- A 14 mm steel tube slides inside a larger aluminium tube to set the length of a leg support. This part rides on the inner tube's tip: it guides the tip and keeps the tube from being pulled out.
- Inner tube: 13.94 mm outside, 11 mm bore. Datum: its tip. A 3 mm hole runs across the tube 25 mm from there.
- Outer tube: 18 mm bore, uncoated.
- The slide leaves through a clamp 40 mm long. A 1.5 mm plastic flange with a 14 mm hole stands at the clamp's inner end, and this part stops against it.
- The bore has room for 70 mm of length.
- Load: at full reach 25 N acts 219 mm outside the clamp. If the machine is lifted by its foot plate with the clamps loose, one side may see 110 N of pull.
- Moved by hand, dry, a few times a day. 800 a year.

At full reach the ring lies right behind the clamp, so its length is what steadies the slide. With 50 mm, the guided length is 40 + 1.5 + 50 = 91.5 mm. The load's 5.5 N m then asks about 60 N of the ring's far end. A short collar would leave that moment to the clamp alone.

Acetal slides dry on bare aluminium and does not score it. The ring is turned from bar: 17.7 mm outside for 0.3 mm of play in the bore, and 14 mm inside to fit over the tube.

The wall is only 1.85 mm, too thin for a thread, so a 3.1 mm hole runs across the middle for a 3 mm spring pin through ring and tube. A 16 mm pin ends 0.85 mm under the surface on each side and cannot scratch the bore. It reaches 1 mm into the ring on each side, of which its chamfer takes about 0.6 mm. On the 0.4 mm left, 110 N gives 46 MPa; acetal yields at about 65 MPa. But a 16 mm spring pin may be 0.5 mm short. Then only 0.15 mm is left, at 122 MPa, and the acetal dents. The chamfer falls away by only about 0.2 mm, so after that dent all of the 0.75 mm in the ring bears, at 24 MPa, and the bore keeps the ring from spreading off the pin. The tube stays in, but such a pull can leave the ring a little loose along it. The plain end face is the stop.

CAD program (build123d, mm):

```python
"""Guide ring. Guides the slide tube's tip in the calf tube and ends its travel"""

from build123d import *

TUBE_BORE = 18
SLIDE_D = 14
RING_L = 50


def facing(at, way, x_dir=None):
    return Location(Plane(origin=at, z_dir=way, x_dir=x_dir))


X = Vector(1, 0, 0)
UP = (Align.CENTER, Align.CENTER, Align.MIN)
CUT = Mode.SUBTRACT
PITCH = {3: 0.5, 4: 0.7, 5: 0.8, 6: 1}


def barrel(at, way, d, length, mode=Mode.ADD):
    with Locations(facing(at, way)):
        Cylinder(d / 2, length, align=UP, mode=mode)


def taper(at, way, d0, d1, length, mode=Mode.ADD):
    with Locations(facing(at, way)):
        Cone(d0 / 2, d1 / 2, length, align=UP, mode=mode)


def hole(at, way, d, depth, kind="drill", sink=0, pitch=None):
    """A hole at its finished size; kind is drill, ream or tap. depth is that of the core, without the drill's point."""
    pitch = pitch or PITCH.get(d, 0)
    core = {"drill": d, "ream": round(d - 0.2, 2), "tap": round(d - pitch, 1)}[kind]
    return dict(at=tuple(Vector(at)), way=tuple(Vector(way)), d=d, depth=depth, kind=kind, sink=sink, pitch=pitch, core=core)


def drill(holes):
    for h in holes:
        at, way, d, core, depth = Vector(h["at"]), Vector(h["way"]), h["d"], h["core"], h["depth"]
        short = {"drill": 0, "ream": 0.5, "tap": 2 * h["pitch"]}[h["kind"]]
        barrel(at - way, way, d, depth - short + 1, CUT)
        if short:
            barrel(at, way, core, depth, CUT)
        taper(at + way * depth, way, core, 0, 0.3 * core, CUT)
        if h["sink"]:
            taper(at, way, h["sink"], 0, h["sink"] / 2, CUT)


RING_D = TUBE_BORE - 0.3
RING_HOLES = [hole((RING_D / 2, 0, RING_L / 2), -X, 3.1, RING_D + 1)]
d = RING_D
bore = SLIDE_D
length = RING_L
holes = RING_HOLES

with BuildPart() as part:
    Cylinder(d / 2, length, align=UP)
    if bore:
        Cylinder(bore / 2, length, align=UP, mode=CUT)
    drill(holes)

result = part.part
```
